- Closes the rear end of a roof tube that holds a 4 m suction hose on a fire vehicle.
- The tube is aluminium, 228.6 outside with a 3.2 wall, 4,050 long and shut at the front. Its bore is left as drawn.
- A 9 mm hole goes through the tube's wall 20 mm from the open end, for a hand-turned M8 screw.
- The hose must still fit when the tube is shut.
- Sliding hose: take 30 kg at 2 g, or 600 N outward.
- Opened with gloves on, in frost and mud, without tools.
- 20 a year.

A plug that slips in and is held by one screw opens fastest with gloves on. The spigot is 220 across in a bore of about 222, so 1.1 mm of play on each side forgives a raw, slightly oval tube and some ice.

It is 36 long, which carries the M8 hole 20 mm from the rim with metal on both sides and still leaves 4,014 mm for the hose. The hole runs 22 mm deep from the side. The hose's 600 N loads the screw with only about 20 MPa of shear. A rim of 232.6 by 8 stops against the tube's end and stands 2 mm proud.

That rim is no grip: a chamfer takes 1 mm of its 2 mm step, and it is too wide for one hand, so a gloved crew can't count on pulling out an iced or muddy lid by it. The outer face therefore has two M8 threads, 140 apart and 16 deep, for a bow handle with 50 mm clear under its bar. They lie across the line of the side hole and stay clear of it.

The threads are blind, so the handle must have feet bored through and is screwed on from outside. I ask the vehicle's designer to add one such handle to each lid, with two stainless M8 screws that reach 12 to 15 mm into it, set with thread locker.

I turn it solid from 6061. It weighs 4.6 kg, more than it needs to, but hollowing it would add machining to every piece.

The part in OpenSCAD (millimetres):

```openscad
// Hose case lid.

$fn = 96;

CASE_D = 228.6;
CASE_WALL = 3.175;
CASE_SPIGOT = CASE_D - 2 * CASE_WALL - 2.2;
LID_D = CASE_D + 4;
SPIGOT_L = 36;
LID_T = 8;
edge = 1;
LID_SCREW_Z = 20;
eps = 0.01;

// A piece of revolution about Z, its outer edges chamfered.
module lid() {
    r = CASE_SPIGOT / 2;
    R = LID_D / 2;
    rotate_extrude($fn = 360)
        polygon([
            [0, -SPIGOT_L],
            [r - edge, -SPIGOT_L],
            [r, -SPIGOT_L + edge],
            [r, 0],
            [R - edge, 0],
            [R, edge],
            [R, LID_T - edge],
            [R - edge, LID_T],
            [0, LID_T]
        ]);
}

difference() {
    lid();

    // bores: two M8 threads for the bow handle, 16 deep from the outer face
    for (y = [-70, 70])
        translate([0, y, LID_T - 16])
            cylinder(d = 8, h = 16 + eps);

    translate([CASE_SPIGOT / 2, 0, -LID_SCREW_Z])
        rotate([0, 90, 0])
            cylinder(r = 4, h = 44, center = true);
}
```
